- Job: the measuring body of a disposable 25 mL pipette. The user reads the liquid level through it.
- Datum: its lower end face.
- Lower neighbour: a polystyrene tip, 37 mm long, 14.5 mm outside. Its spigot enters 1.8 mm, with a 12.6 mm pilot and, nearest the face, a 12.95 mm step 1.1 mm long that must seal all round. The tip holds 1.88 mL up to the spigot's end.
- Upper neighbour: a mouthpiece with the same spigot, standing 27 mm above the upper end.
- The whole pipette must stay under 380 mm and 15 g; the two ends weigh about 2 g.
- Reading: 25 mL within ±2%, lines every 0.25 mL or finer from 2.5 mL or lower, and at least 8 mL past 25.
- Load: 2 N sideways at the tip's far end, with the upper end held.
- Touches culture medium; sterile, used once, wiped outside with alcohol.
- 5 million a year.

Equal volumes must give equal heights, so the bore can't taper. That rules out moulding and points to extruded tube, vacuum sized and cut to length. Clear medical polystyrene can be read through and welds to both ends.

The bore is 12.7 mm: 0.1 mm clear of the pilots and 0.25 mm under the steps, which melt into it ultrasonically. Held within 0.05 mm, it varies the volume by 0.8%. Each millilitre takes 7.9 mm.

The 25 mL line then stands at 184.3 mm and the 35 mL line at 263.3 mm. A length of 281 mm holds them all and makes the pipette 345 mm long. The 0.9 mm wall matches the ends at 14.5 mm outside and weighs 11.3 g. Bending at the upper end is 2 × 318 = 636 N mm, only 5 MPa.

The 166 lines stand 0.2 mL apart, longer at whole millilitres and shorter past 25. They are drawn as grooves 0.05 mm deep but printed flat, since notches crack polystyrene.

With lines alone, a volume could be found only by counting them, so each whole millilitre from 2 to 35 has its number, 3 mm high, just above its line. The numbers stand in the band 45° to 90° round from the middle of the scale, which the short lines leave free, on the side where the lines past 25 run too. Two digits take under 5 mm of the 5.7 mm there. The numbers are drawn and printed like the lines.

CAD program (build123d, mm):

```python
"""Barrel. Along z from its lower end, the middle of the scale toward +x."""

from math import pi, radians, tan
from build123d import *

LENGTH = 345
DRAFT = 0.5  # degrees a side on the moulded pieces
BARREL_D = 14.5
BORE = 12.7
SPIGOT_L = 1.8
SPIGOT_BORE = 11.5
PILOT_L = 0.5
DRAIN_D = 12.1  # the spigot's bore flares to this, so that liquid runs off its end
TIP_L = 37
NOZZLE_L = 5
ORIFICE = 2.3
THROAT = 2.4
FUNNEL_L = 27  # the cone inside
NECK_L = 24
SKIRT_L = 3  # from the seam to the neck
BARREL_L = LENGTH - TIP_L - SKIRT_L - NECK_L
FIRST_ML, NOMINAL_ML, TOP_ML = 2, 25, 35
TICKS_PER_ML = 5
TICK_W, TICK_DEPTH = 0.3, 0.05  # drawn engraved; they are made as flat print on the smooth tube
TICK_R = TICK_W**2 / (8 * TICK_DEPTH) + TICK_DEPTH / 2
LONG_TICK, SHORT_TICK = (-90, 90), (-45, 45)
LONG_NEGATIVE, SHORT_NEGATIVE = (-90, -10), (-45, -15)
# A number above each whole mL's tick, clear of the short ticks; drawn and made like the ticks
NUMBER_SIZE = 4.2  # font size, for digits 3 high
NUMBER_GAP = 0.6  # from the middle of the tick to the foot of the digits
NUMBER_MIDDLE = (LONG_TICK[0] + SHORT_TICK[0]) / 2  # on the side that the negative scale shares


def taper(length):
    """What the draft changes a diameter by over this length."""
    return 2 * length * tan(radians(DRAFT))


def spigot_bore(depth):
    """The spigot's bore, this far behind the seam."""
    return SPIGOT_BORE - taper(SPIGOT_L - PILOT_L + depth)


def frustum(d1, d2, length):
    return pi * length * (d1**2 + d1 * d2 + d2**2) / 12


FUNNEL_TOP = NOZZLE_L + FUNNEL_L
FUNNEL_D = spigot_bore(TIP_L - FUNNEL_TOP)
TIP_ML = (frustum(ORIFICE, THROAT, NOZZLE_L) + frustum(THROAT, FUNNEL_D, FUNNEL_L)
          + frustum(FUNNEL_D, SPIGOT_BORE, TIP_L + SPIGOT_L - PILOT_L - FUNNEL_TOP)
          + frustum(SPIGOT_BORE, DRAIN_D, PILOT_L)) / 1000
MM_PER_ML = 1000 / (pi * BORE**2 / 4)


def level(ml):
    """This volume's height above the barrel's lower end."""
    return SPIGOT_L + (ml - TIP_ML) * MM_PER_ML


def ticks():
    """For each arc of tick, its levels above the barrel's lower end."""
    levels = {LONG_TICK: [], SHORT_TICK: [], LONG_NEGATIVE: [], SHORT_NEGATIVE: []}
    for n in range(FIRST_ML * TICKS_PER_ML, TOP_ML * TICKS_PER_ML + 1):
        ml = n / TICKS_PER_ML
        long, short = (LONG_TICK, SHORT_TICK) if ml <= NOMINAL_ML else (LONG_NEGATIVE, SHORT_NEGATIVE)
        levels[short if n % TICKS_PER_ML else long].append(level(ml))
    return levels


# The numbers run outward from the axis, less a core that leaves them only TICK_DEPTH into the tube
with BuildPart() as numbers:
    with BuildSketch(Plane.YZ.rotated((0, 0, NUMBER_MIDDLE))):
        for ml in range(FIRST_ML, TOP_ML + 1):
            with Locations((0, level(ml) + NUMBER_GAP)):
                Text(str(ml), font_size=NUMBER_SIZE, align=(Align.CENTER, Align.MIN))
    extrude(amount=BARREL_D)
    Cylinder(BARREL_D / 2 - TICK_DEPTH, BARREL_L, align=(Align.CENTER, Align.CENTER, Align.MIN), mode=Mode.SUBTRACT)

with BuildPart() as barrel:
    with BuildSketch(Plane.XY.rotated((0, 0, 180))):
        Circle(BARREL_D / 2)
        Circle(BORE / 2, mode=Mode.SUBTRACT)
    extrude(amount=BARREL_L)
    for (first, last), levels in ticks().items():
        with BuildSketch(Plane.XZ.rotated((0, 0, first))):
            with Locations([(BARREL_D / 2 + TICK_R - TICK_DEPTH, z) for z in levels]):
                Circle(TICK_R)
        revolve(axis=Axis.Z, revolution_arc=last - first, mode=Mode.SUBTRACT)
    add(numbers.part, mode=Mode.SUBTRACT)

result = barrel.part
```
